A 0.8 mm PFA diaphragm in an air-driven pump opens a pilot valve at the end of its outward stroke. This piece protects it from the blow. Datum: the diaphragm's air side at mid-stroke, outward positive.

- Fixed to the diaphragm's flat hub, 46 mm across, without piercing it. Beyond that diameter the web flexes.
- The hub moves 8 mm each way.
- The pilot's stem waits with its tip at +8 mm, 18.7 mm off the axis. It is 4.9 mm thick, with a 3.9 mm flat end, and must be pushed 2 mm.
- Pushing it takes up to 38 N, about 300 times a minute.
- The chamber's floor is at +11 mm.
- Dry air on this side; the diaphragm may reach 100 °C.
- 1,000 a year.

The diaphragm may not be pierced, so the plate is fused on, and that calls for the same PFA.

The stem's position sets the thickness. At the end of the stroke the hub stands at 8 mm, and a 2 mm plate brings the striking face to 10 mm. That pushes the stem its 2 mm and leaves 1 mm to the chamber's floor. The stem bears with 38 N on a 3.9 mm circle, about 3 MPa.

The plate is 54 mm across, so the stem lands well inside its edge. The side toward the diaphragm is flat over the hub. It then curves away at 5 mm radius and rises 1.2 mm to the rim, so the web rolls onto it and does not fold over a corner. A plain disc like this is turned from bar.

CAD program (OpenSCAD, mm):

```openscad
// Backing plate. Fused to the diaphragm's air side, where it takes the blows of the pilot.

$fn = 180;

HUB_D = 46;
ROLL_R = 5;
PLATE_D = HUB_D + 2 * ROLL_R;
BACKING_T = 2;

foot_r = (HUB_D + 3) / 2;     // where the flat face would meet the cone
rim_r = (PLATE_D - 2) / 2;
rim_z = BACKING_T - 0.8;      // where the cone meets the rim

slope = atan2(rim_z, rim_r - foot_r);
roll_x = foot_r - ROLL_R * tan(slope / 2);   // centre of the rolled edge
steps = 12;

rotate_extrude()
    polygon(concat(
        [[0, 0]],
        [for (i = [0 : steps])
            let (a = slope * i / steps)
            [roll_x + ROLL_R * sin(a), ROLL_R * (1 - cos(a))]],
        [[rim_r, rim_z], [rim_r, BACKING_T], [0, BACKING_T]]
    ));
```
